- Roof of the tail cowl on a demolition machine's turret; keeps rubble and rain off the oil cooler and the cabinet's rear edge.
- Datum: centreline, slew axis and floor; y is rearward.
- It is welded on an upright wall. In plan the wall runs from 601 mm out at y = 523 to 604 at y = 562, then in to 400 at y = 708, and straight across.
- It continues the hoods' section, given by the inner face: 620 mm out at 1,084 high, 551 at 1,233, 352 at 1,375, then level. The hoods' own roofs and rims lie 8 mm lower.
- The hoods end at y = 520. Their inner rims, 222 mm out, run on forward, and the gap between them is to be covered as far as possible.
- The arm, leaned right back, comes to y = 410 there.
- Two 20 mm hood supports are welded underneath, 265 mm out.
- 120 a year.

Most of the surface follows from the hoods and the wall. What I choose is how to make it, and where it ends in front.

The section has four bend lines, two at each side, and all of them run fore and aft. So the whole cap is one blank of 3 mm mild steel, laser-cut and bent on the brake, with no seam on top for water to find. The bends turn about 30° and 35°, with a 10 mm radius. The wall's slanting corners are simply cut into the blank.

In front the cap stops at y = 523, 3 mm behind the hoods, so these lift off freely. Between their rims a tongue runs on to y = 430. It is 438 mm wide, with 3 mm of gap to each rim as seen from above, and its end stays 20 mm clear of the arm. The tongue's front corners are rounded to 15 mm.

CAD program (CadQuery, mm):

```python
"""Cowl cap."""

import math
import cadquery as cq

SHEET = 3
SEAM = 3
SKIN_LOW = 575
NOSE_Y = -597
POD_IN = 225
POD_OUT = 509
POD_END = 520
FLARE = 4
SILL = 14
TAIL_Y, TAIL_HALF, TAIL_CORNER, COWL_R = 708, 400, 562, 10  # the slanting corners clear the machine's folded legs while the turret points straight ahead
COWL_CREASES, COWL_TONGUE = ((620, 1084), (551, 1233), (352, 1375)), 430


def cos(degrees):
    return math.cos(math.radians(degrees))


def tan(degrees):
    return math.tan(math.radians(degrees))


def mirrored(*half):
    """The corners of a symmetric outline, from those of its right half."""
    return [*half, *((-x, y) for x, y in reversed(half))]


def sill_x(y):
    return POD_OUT + SILL / cos(FLARE) + (y - NOSE_Y) * tan(FLARE)


def tail_corners():
    return (sill_x(TAIL_CORNER), TAIL_CORNER), (TAIL_HALF, TAIL_Y)


def tail():
    """The skin of the tail cowl: its plan, cut by the hoods' section."""
    start = POD_END + SEAM
    plan = (
        cq.Workplane("XY", origin=(0, 0, SKIN_LOW))
        .polyline(mirrored((sill_x(start), start), *tail_corners()))
        .close()
        .extrude(1000)
        .edges("|Z and (not <Y)")
        .fillet(COWL_R)
    )
    section = (
        cq.Workplane("XZ", origin=(0, TAIL_Y + 50, 0))
        .polyline(mirrored((COWL_CREASES[0][0], 0), *COWL_CREASES))
        .close()
        .extrude(400)
        .edges("|Y")
        .edges(">Z or >>Z[-2]")
        .fillet(COWL_R)
    )
    return plan.intersect(section)


half, top = POD_IN - SHEET - SEAM, COWL_CREASES[-1][1]
sheets = [f.thicken(SHEET) for f in tail().faces().vals() if f.normalAt().z > 0.1]
tongue = (
    cq.Workplane("XY", origin=(0, 0, top))
    .moveTo(0, (COWL_TONGUE + POD_END + 10) / 2)
    .rect(2 * half, POD_END + 10 - COWL_TONGUE)
    .extrude(SHEET)
    .edges("|Z and <Y")
    .fillet(15)
)
cap = tongue.val().fuse(*sheets).clean()

result = cq.Workplane(obj=cap)
```
